This rail is the front edge of the top frame that carries a robot arm's gearbox. Take y from the robot's centreline.

- Two 20 mm square struts support it from below at y = ±350.
- Two 20 mm rails under the gearbox butt on its rear face at y = ±90.
- Two more 20 mm rails, splayed 35.6°, meet the rear face at y = ±350.
- On top, brace feet take 4 mm rivets at y = ±334 and ±346.
- Underneath, backrest feet take them at y = ±267 and ±285.

With the arm level and loaded, each gearbox rail presses down with up to 500 N if the central column carries none of the moment. The column will carry some. The frame is welded 6061, and mass matters. Quantity: one.

I use 20 mm square 6061 tube with a 3 mm wall, to match the rails it is welded to. It is 728 mm long. A 20 mm rail cut at 35.6° is 24.6 mm wide at its end, so it reaches y = 362, and the tube runs to 364.

One slot, 10 mm wide, goes through the front and rear walls to save mass. It lies at mid-height and ends at y = ±70, so solid tube is left at y = ±90 where the gearbox rails land. The 4.1 mm rivet holes pierce only the top or bottom wall.

Taken as resting on the struts, the rail sees 500 × 260 = 130,000 N mm. At the slot the section modulus is 963 mm³, so the stress is 135 MPa. Parent metal takes that easily, but tube softened by the welds would yield. The rail therefore relies on the column's share, and a load test must confirm it.

Slots further out would be weaker still. Between gearbox rail and strut the tube also carries the 500 N as shear, which would bend the strips above and below a slot. With two slots on each side, each 96.5 mm long, 250 N × 43 mm on 36 mm³ is about 300 MPa. With 80 MPa from the main bending, the slots next to the gearbox rails would see some 380 MPa, and even parent 6061-T6 may yield at 240 MPa. So I leave the tube whole there, which costs 61 g. Its section modulus is then 1,013 mm³, and it sees 128 MPa beside the gearbox rails, where the welds soften it and it too needs the column's share. The shear adds only about 5 MPa in the side walls. The middle slot carries no shear and can stay.

CAD program (CadQuery, mm):

```python
"""Top front rail. x runs along it from the robot's centreline and is the brief's y; +y points to the robot's rear, and z = 0 is the tube's mid-height."""

import cadquery as cq

SIDES = (-1, 1)
RIVET_HOLE = 4.1
BIG, SMALL, WALL = 25, 20, 3  # square tubes
POST_Y = 352.5
POST_IN = POST_Y - BIG / 2
TOP_FRONT_Y = POST_IN + SMALL / 2
SLOT = {BIG: 12, SMALL: 10}  # lightening slots
STAY_FOOT_Y = 320
STAY_TAB = 14
STAY_RIVETS = (STAY_TAB, STAY_TAB + 12)
STILE_Y = 298
STILE_FOOT = (13, 31)

half = TOP_FRONT_Y + 14
rail = (
    cq.Workplane("YZ")
    .workplane(offset=-half)
    .rect(SMALL, SMALL)
    .rect(SMALL - 2 * WALL, SMALL - 2 * WALL)
    .extrude(2 * half)
)

# none beyond the gearbox rails, where the tube carries shear
slot = cq.Workplane("XZ").slot2D(140, SLOT[SMALL]).extrude(SMALL, both=True)

stay_holes = (
    cq.Workplane("XY", origin=(0, 0, SMALL / 2))
    .pushPoints([(s * (STAY_FOOT_Y + step), 0) for s in SIDES for step in STAY_RIVETS])
    .circle(RIVET_HOLE / 2)
    .extrude(-WALL)
)
stile_holes = (
    cq.Workplane("XY", origin=(0, 0, -SMALL / 2))
    .pushPoints([(s * (STILE_Y - step), 0) for s in SIDES for step in STILE_FOOT])
    .circle(RIVET_HOLE / 2)
    .extrude(WALL)
)

result = rail.cut(slot).cut(stay_holes).cut(stile_holes)
```
